- The lever by which a servo turns a drone's aileron.
- Datum: the hinge axis, just under the aileron's top skin.
- Servo arm: 20 mm long, swings ±30 degrees. Its pin is 32 mm ahead of the datum and 31.5 mm below. A rod of 2 mm wire, made to suit, joins the two levers.
- The aileron must reach ±20 degrees, evenly up and down.
- Inside the aileron: a web whose rear face is 13.5 mm behind the datum. The skins leave 2.2 to 19.5 mm below the datum there, and 7.7 to 18.6 mm at 40 mm behind. Foam between, cut to suit.
- Way out: a slot in the lower skin, 4.5 mm wide, 10.5 to 30.5 mm behind the datum.
- Load with the servo stalled: 110 N in the rod at mid-travel, up to about 135 N at the ends.
- 120 a year.

For even throws the rod's hole belongs straight below the hinge. At 28.5 mm down, 30 degrees at the servo gives about arcsin(20 x sin 30 / 28.5) = 20.5 degrees, just over what is asked, with the most force.

The slot is behind the hinge, so the leg comes out through it and leans forward to the hole. Inside, the horn is a small rib 27 mm long that fills the height between the skins. It is glued to both skins, the web and the foam, which spreads the load well beyond the slot.

All of this lies in one plane, so it is laser-cut from 2 mm 6061-T6 and fits either wing. The leg is thinnest where it leaves the lower skin, about 5.3 mm deep. With the servo stalled at the end of its travel, 135 N on a lever of about 8 mm, plus the direct pull, causes up to 130 MPa there, against a yield of about 276.

The hole is drilled afterwards to 2.1 mm, since a laser's edge would be too rough for the wire to turn in.

CAD program (build123d, mm):

```python
"""Aileron horn. A riblet behind the surface's web, with a leg through the lower skin to the pushrod. About the hinge."""

from collections import namedtuple
from functools import cache
from build123d import *

BOND = 0.08
RIB = 3
SKIN, TE_LAND = 0.7, 1.5
Panel = namedtuple("Panel", "te chord taper camber thick hinge flap setback servo_x servo_z")
WING = Panel(-220, 390, 0.127, 0.04, 0.13, 0.68, (862, 1533), 10.5, 1130, 6)  # NACA 4413
STRIP = (16, 0.3)
ARM = 20
HORN_RISE = 3
HORN_T = 2
WIRE = 2
CUT = Mode.SUBTRACT


def chord(panel, x):
    return panel.chord - panel.taper * abs(x)


def naca(u, side, camber, thick):
    """Height of a NACA four-digit section, in chords, at u chords behind its nose."""
    mean = camber / 0.16 * (0.8 * u - u * u) if u < 0.4 else camber / 0.36 * (0.2 + 0.8 * u - u * u)
    return mean + side * 5 * thick * (0.2969 * u ** 0.5 - 0.126 * u - 0.3516 * u ** 2 + 0.2843 * u ** 3 - 0.1036 * u ** 4)


def core(panel, x):
    """Chord of the mould line, the inner face of the skins."""
    return chord(panel, x) - SKIN - TE_LAND


def mould_z(panel, x, y, side):
    return core(panel, x) * naca(1 - (y - panel.te - TE_LAND) / core(panel, x), side, panel.camber, panel.thick)


def hinge_y(panel, x):
    return panel.te + TE_LAND + core(panel, x) * (1 - panel.hinge)


@cache
def hinge_place(panel):
    """On the hinge line beside the servo: X along the line, Y forward."""
    point = lambda x: Vector(x, hinge_y(panel, x), mould_z(panel, x, hinge_y(panel, x), 1) - BOND - STRIP[1] / 2)
    along = (point(panel.flap[1]) - point(panel.flap[0])).normalized()
    return Location(Plane(point(panel.servo_x), along, Vector(0, 0, 1) - along * along.Z))


def servo_drop(panel):
    return round(hinge_place(panel).position.Z - panel.servo_z, 1)


def horn_length(panel):
    return servo_drop(panel) + ARM - HORN_RISE


panel = WING

hinge, pin = hinge_place(panel).position, -horn_length(panel)
inside = lambda back, side: (-back, mould_z(panel, hinge.X, hinge.Y - back, side) - side * 0.1 - hinge.Z)
front, slot, rear = panel.setback + RIB + 0.1, panel.setback + 17, panel.setback + 30
with BuildPart() as p:
    with BuildSketch(Plane.YZ):
        Polygon(inside(front, 1), inside(rear, 1), inside(rear, -1), inside(slot, -1), (-slot, inside(slot, -1)[1] - 2), (-1, pin - 3.2), (0, pin + 3.2),
                (-front, inside(front, -1)[1] - 1.5), align=None)
        with Locations((0, pin)):
            Circle(3.5)
            Circle(WIRE / 2 + 0.05, mode=CUT)
    extrude(amount=HORN_T / 2, both=True)

result = p.part
```
